- Keeps dust out of the optics chamber of a measuring head, between housing and lid.
- Datum: head centre, x forward, y across.
- Chamber corners before rounding: (-64.5, ±42.5), (31, ±42.5), (47, -27.5), (45, 27.5). Radius 9 at the two rear corners, 6 at the others.
- A boss 15 mm wide enters from the rear, with its round end centred on (-52, 0); where it meets the rear edge, radius 6.
- The seat is a step 2 mm wide all round this outline. The lid closes 1.0 mm above it.
- At the rear the step crosses two separate clamps, with joints of 0.1 mm at their sides, which soft sealant fills. The counterbores of the four clamp screws cut 0.5 mm into the step's outer edge and leave 1.5 mm of its width.
- The lid is a 2 mm steel plate held only by four M2 screws near its corners, so it must not be pushed up hard.
- 15 to 30 °C; opened for service. 150 a year.

Four small screws on a thin lid call for a very soft seal, and only dust has to be stopped. Microcellular foam suits both needs; a solid rubber strip would push the lid up between its screws.

The sheet is 1.5 mm thick when free. The lid closes to 1.0 mm and squeezes it by a third, which lets it follow the small joints beside the clamps.

The ring fills the 2 mm step, and its inner edge follows the chamber wall. Beside the clamp screws it bears on 1.5 mm, which still stops dust. It is one closed piece, so there is no butt joint to leak. Laser cutting from self-adhesive sheet needs no die, and the adhesive holds the narrow ring in its step when the lid comes off.

The model, in FreeCAD:

```python
"""Lid gasket."""

import FreeCAD as App
import Part
from FreeCAD import Vector
from math import radians, sin, tan

MOUNTS = [(-52, 0), (43.5, -41), (43.5, 41)]
GHOST_TILT = 2  # degrees by which the chamber's front wall stands askew
LENGTH = 145
WIDTH = 95
REAR = -LENGTH / 2
SIDE = WIDTH / 2
POCKET_R = 6
REAR_R = 9
REAR_WALL, SIDE_WALL, INNER_WALL_X = 8, 5, 46
BEVEL, BOSS_R = 15, 7.5
GASKET_W = 2
GASKET_T = 1.5


def chamber_plan(front=INNER_WALL_X, margin=0):
    """The optics chamber leaves metal round the mounting and lid screws; its front wall stands askew for a tilted window."""
    rear, y = REAR + REAR_WALL, SIDE - SIDE_WALL
    skew = (y - BEVEL) * tan(radians(GHOST_TILT))
    boss = Vector(*MOUNTS[0], 0)
    corners = [
        (rear, -BOSS_R, POCKET_R),
        (rear, -y, REAR_R),
        (front - BEVEL, -y, POCKET_R),
        (front + skew, BEVEL - y, POCKET_R),
        (front - skew, y - BEVEL, POCKET_R),
        (front - BEVEL, y, POCKET_R),
        (rear, y, REAR_R),
        (rear, BOSS_R, POCKET_R),
    ]
    points = [boss - Vector(0, BOSS_R, 0)]
    points += [Vector(cx, cy, 0) for cx, cy, r in corners]
    points += [boss + Vector(0, BOSS_R, 0)]

    # the margin widens each rounded corner about its own centre
    first = boss - Vector(0, BOSS_R - margin, 0)
    last = boss + Vector(0, BOSS_R - margin, 0)
    edges = []
    end = first
    for i, (cx, cy, r) in enumerate(corners, 1):
        corner = points[i]
        back = (points[i - 1] - corner).normalize()
        ahead = (points[i + 1] - corner).normalize()
        inward = (back + ahead).normalize()
        half = back.getAngle(ahead) / 2
        centre = corner + inward * (r / sin(half))
        scale = (r + margin) / r
        p1 = centre + (corner + back * (r / tan(half)) - centre) * scale
        p2 = centre - inward * (r + margin)
        p3 = centre + (corner + ahead * (r / tan(half)) - centre) * scale
        edges.append(Part.LineSegment(end, p1).toShape())
        edges.append(Part.Arc(p1, p2, p3).toShape())
        end = p3
    edges.append(Part.LineSegment(end, last).toShape())
    edges.append(Part.Arc(last, boss + Vector(BOSS_R - margin, 0, 0), first).toShape())
    return Part.Face(Part.Wire(edges))


outer = chamber_plan(margin=GASKET_W).extrude(Vector(0, 0, GASKET_T))
inner = chamber_plan().extrude(Vector(0, 0, GASKET_T))
gasket = outer.cut(inner)

result = gasket
Part.show(result)
```
